We need a fixed cover that keeps chips and dropped screws off a ball screw and its rails, while the carriage runs along it, wrapped round it. Take x from the cover's motor end, y from the screw axis and z from the module's underside. It fills the 450 mm between two end plates, each held to it by M4 screws at y ±17.5, z 72. The carriage's opening is y ±45.5 wide, from z 56 to 81; within y ±31 its floor rises to z 65, and within y ±15 the flange of the ball nut, which rides in the carriage, reaches z 66. A bearing block at x 46 to 78 supports the cover: its top is at z 68, with a tongue 24 wide up to z 72, and it has M4 threads at x 52, y ±17.5. A 3 mm key must reach a coupling screw at x 9, y 10 from above. After an overrun the tail plate keeps pulling on its screws with 1,000 N. 1,200 a year.

The carriage wraps round the cover, so nothing may stand out from it, and one section can serve the whole length. I extrude it in 6063-T6, saw and mill it to 450, drill it and anodise it.

It is 80 wide with its crown at z 79, which leaves 5.5 mm at each side of the carriage's opening and 2 mm above. The 2.5 mm skirts end at z 57, 1 mm over the carriage's wings.

Two ribs, 10 wide, hang inside at y ±17.5 down to z 68. They rest on the bearing block on either side of its tongue, clear the carriage's core by 3 mm and the nut's flange by 2 mm, and hold the end screws. Each screw port is open below through a 1.8 mm slit, so the die needs no mandrel for it. The ports are tapped M4, 13 deep, for 500 N each.

The heads of the two top screws sit at z 72, sunk below the crown. An 8 mm hole at x 9, y 10 admits the key. Left open, it would let chips, or an M4 screw with its 7 mm head, drop onto the coupling and slip past the bearing block to the rails. So a push-in plastic plug for an 8 mm hole, with a head 1 mm thick and at least 10 wide, is fitted once the coupling is tight. I choose one with soft fins all round, which grip the bore: the hole cuts 1.5 mm into a rib, where the barb of a clip-in plug could not spring open. Its head alone may stand out from the cover, since the carriage cannot pass the bearing block and never comes over it.

CAD program (CadQuery, mm):

```python
"""Cover."""

import cadquery as cq

PITCH = {3: 0.5, 4: 0.7, 5: 0.8, 6: 1}
CLEARANCE = {3: 3.4, 4: 4.5, 5: 5.5}
COUNTERBORE = {4: 8, 5: 9.5}
EDGE = 0.4  # chamfer on edges and hole mouths
LENGTH = 470
PLATE_T = 10
BODY_L = LENGTH - 2 * PLATE_T
COVER_W = 80
COVER_CROWN_Z, COVER_EAVE_Z, COVER_SKIRT_Z = 79, 76, 57
COVER_R = 4
COVER_WALL = 2.5
PORT_Y, PORT_Z = 17.5, 72  # screw ports for the end plates
PORT_SLIT, PORT_THREAD = 1.8, 13
RIB_W, RIB_Z = 10, 68
COVER_SCREW_X = 62
ACCESS_D = 8  # shut by a finned push-in plug once the coupling is tight
FIXED_X = 56
COUPLING_L = 42
COUPLING_X = FIXED_X - COUPLING_L  # its output hub stops on the screw's shoulder
CLAMP_X, CLAMP_Y = 5, 10
SIDES = (-1, 1)


def pair(y, z):
    return [(side * y, z) for side in SIDES]


PORTS = pair(PORT_Y, PORT_Z)


def cover_mouth(y):
    """The chamfer of a hole in the cover's crown, measured from the crown's top."""
    return round(EDGE + (COVER_CROWN_Z - COVER_EAVE_Z) * (2 * y / COVER_W) ** 2, 1)


def crowned_bar(side, eave, crown, radius):
    """A bar as long as the cover, from the skirt up to an arc through the crown, with rounded eaves."""
    return (
        cq.Workplane("YZ")
        .moveTo(-side, eave)
        .lineTo(-side, COVER_SKIRT_Z)
        .lineTo(side, COVER_SKIRT_Z)
        .lineTo(side, eave)
        .threePointArc((0, crown), (-side, eave))
        .close()
        .extrude(BODY_L)
        .edges("|X")
        .edges(">Z")
        .fillet(radius)
    )


def cover_profile():
    outside = crowned_bar(COVER_W / 2, COVER_EAVE_Z, COVER_CROWN_Z, COVER_R)
    hollow = crowned_bar(COVER_W / 2 - COVER_WALL, COVER_EAVE_Z - COVER_WALL, COVER_CROWN_Z - COVER_WALL, 2)
    rib_top = COVER_CROWN_Z - COVER_WALL
    ribs = (
        cq.Workplane("YZ")
        .pushPoints(pair(PORT_Y, (RIB_Z + rib_top) / 2))
        .rect(RIB_W, rib_top - RIB_Z)
        .extrude(BODY_L)
    )
    return (
        outside.cut(hollow)
        .union(ribs)
        .edges("|X")
        .filter(lambda e: abs(e.Center().y) < PORT_Y + RIB_W and e.Center().z > PORT_Z)
        .fillet(1.5)
        .copyWorkplane(cq.Workplane("YZ"))
        .pushPoints(PORTS)
        .circle((4 - PITCH[4]) / 2)
        .cutBlind(BODY_L)
        .pushPoints(pair(PORT_Y, (PORT_Z + RIB_Z) / 2))
        .rect(PORT_SLIT, PORT_Z - RIB_Z)
        .cutBlind(BODY_L)
        .edges("|X")
        .filter(lambda e: e.Center().z < RIB_Z + 1)
        .fillet(0.6)
    )


cover = cover_profile()
for x, depth in ((0, PORT_THREAD), (BODY_L, -PORT_THREAD)):
    cover = (
        cover.copyWorkplane(cq.Workplane("YZ", origin=(x, 0, 0)))
        .pushPoints(PORTS)
        .circle(4 / 2)
        .cutBlind(depth)
    )

screws = [(COVER_SCREW_X - PLATE_T, s * PORT_Y) for s in SIDES]
cover = (
    cover.copyWorkplane(cq.Workplane("XY", origin=(0, 0, COVER_CROWN_Z)))
    .pushPoints(screws)
    .hole(CLEARANCE[4], COVER_CROWN_Z - RIB_Z)
    .pushPoints(screws)
    .cskHole(COUNTERBORE[4], COUNTERBORE[4] + 2 * cover_mouth(PORT_Y), 90, COVER_CROWN_Z - PORT_Z)
    .pushPoints([(COUPLING_X + CLAMP_X - PLATE_T, CLAMP_Y)])  # key hole: the motor hub's clamp screw is turned up under it
    .cskHole(ACCESS_D, ACCESS_D + 2 * cover_mouth(CLAMP_Y), 90, COVER_CROWN_Z - RIB_Z)
)

result = cover
```
